- Sits at each end of a servo motor's magnet rotor and gives metal that can be drilled away to balance it.
- Must allow 1.5 g mm of correction at each end.
- Pressed onto a ground steel seat, 17.05 mm across. At the rear the seat runs 3 mm past the rotor core. At the front the ring lies against a shaft collar 19 mm across.
- It lies right against the ends of the magnets, which fill the space from 11.2 to 13.9 mm radius, and must not short their field.
- The rear ring turns inside a 26 mm bore in the stator's potting.
- Up to 4,500 rpm, rotor near 110 °C.
- 40,000 a year.

A steel ring against the magnets' ends would lead their field round, so this one is brass. C260 strip stamps cleanly and drills easily.

The ring is 25.3 mm across, which leaves 0.35 mm to the potting, and 2 mm thick, which fits on the 3 mm of seat. Three flat-bottomed holes of 2.5 mm, side by side, 1.5 mm deep at a radius of 11 mm, take away 3 × 7.4 mm³ × 8.5 mg = 0.19 g. That is 2 g mm, more than the 1.5 asked. The holes pass the front collar by 0.25 mm and leave 0.4 mm of brass outside them and 0.5 mm beneath. They need a flat-ended cutter: the point of a common 118° drill is 0.75 mm long and would come through into the rotor core.

The bore is 17.00 mm, so the ring is 0.05 mm tight. Warming by 90 K costs about 0.01 mm of that, as brass grows more than steel. A punched edge in 2 mm brass is partly torn and tapered, so the blank is pierced small, then reamed to size and countersunk 0.4 mm on one side to start it on the shaft.

The model, in OpenSCAD:

```openscad
// Balancing ring.

$fn = 96;

balance_d = 25.3;
balance_bore = 17;
balance_t = 2;
balance_lead_in = 0.4;

eps = 0.01;

module washer(outside, hole, thickness) {
    linear_extrude(height = thickness)
        difference() {
            circle(d = outside);
            circle(d = hole);
        }
}

difference() {
    washer(balance_d, balance_bore, balance_t);

    // lead-in at the bottom of the bore
    translate([0, 0, -eps])
        cylinder(
            h = balance_lead_in + 2 * eps,
            r1 = balance_bore / 2 + balance_lead_in + eps,
            r2 = balance_bore / 2 - eps
        );
}
```
